- Heats one side wall of a vacuum oven with 320 W. It is wired in series with others and carries 4.35 A, so it needs 17 ohms hot.
- Datum: the heater's middle, lengthwise and across.
- It is bonded between two mica sheets of 260 × 120 mm. They have six 8 mm holes, at 0 and 96 mm either way lengthwise and 37 mm either way across. Earthed metal lies behind edges and holes, so keep 5 mm from both.
- Two nickel tails, 9 mm wide, are welded on. Their feet lie from 86 to 98 mm lengthwise, centred 7 mm either side of the middle.
- An aluminium plate presses on the heater and spreads its heat, except in a window round the tails: 80 to 104 mm lengthwise, 17.5 mm either way across.
- Temperature up to 400 °C, in air.
- 1,600 a year, two per oven.

The heater must be thin and flat, so its track is cut from 0.1 mm nichrome foil, which lasts in air at 400 °C. A laser cuts it without a tool that 1,600 a year would have to pay for.

**Resistance:** the track is 2.2 mm wide and 3.35 m long. With 1.12 Ω·mm²/m hot, that is 1.12 × 3.35 / (2.2 × 0.1) = 17 Ω.

**Path:** it zigzags at a pitch of 6 mm, with 3.8 mm between neighbours. One half runs to the far end and its mirror image comes back, so both poles lie side by side, where the tails are.

**Clearances:** the loops end 5 mm from the sheets' long edges, and are shortened beside the six holes to keep 5 mm there too.

**Pads:** in the window no plate draws heat away. So only two pads lie there, 9 mm wide and 5 mm apart. For the same current, they make about a seventeenth of the track's heat per area.

CAD program (CadQuery, mm):

```python
"""Heater element. For a side: 3.35 m long, 17 ohms hot, 320 W at 74 V."""

import cadquery as cq

HEATER_W = 120
HEATER_HOLE = 8
FOIL_T = 0.1
TRACK_W = 2.2
TRACK_PITCH = 6
TRACK_LOOPS = 21
CREEPAGE = 5
POLE_AT = 7
TAIL_W = 9
TAIL_START = 86
BRACE_AT = 37
BRACE_STUDS = (-96, 0, 96)

width = TRACK_W

turn = TRACK_PITCH / 2
margin, last = turn + width / 2, TRACK_LOOPS * TRACK_PITCH - turn

u, v = -last, 0
path = cq.Workplane("XY").moveTo(u, v)
for k in range(1, TRACK_LOOPS + 1):
    at_stud = any(abs(u + turn - stud) < HEATER_HOLE / 2 + CREEPAGE + margin for stud in BRACE_STUDS)
    tip = (BRACE_AT - HEATER_HOLE / 2 if at_stud else HEATER_W / 2) - CREEPAGE - margin
    path = path.lineTo(u, tip).threePointArc((u + turn, tip + turn), (u + TRACK_PITCH, tip))
    u += TRACK_PITCH
    at_pad = u + turn + margin > TAIL_START - CREEPAGE
    v = POLE_AT if k == TRACK_LOOPS else margin + (POLE_AT + TAIL_W / 2 + 1 + CREEPAGE if at_pad else turn / 2)
    path = path.lineTo(u, v)
    if k < TRACK_LOOPS:
        path = path.threePointArc((u + turn, v - turn), (u + TRACK_PITCH, v))
    u += TRACK_PITCH

track = path.offset2D(width / 2).extrude(FOIL_T)
tail = (
    cq.Workplane("XY")
    .box(last + width / 2 - TAIL_START, TAIL_W, FOIL_T, centered=False)
    .translate((TAIL_START, POLE_AT - TAIL_W / 2, 0))
)
side = track.union(tail)

result = side.union(side.mirror("XZ"))
```
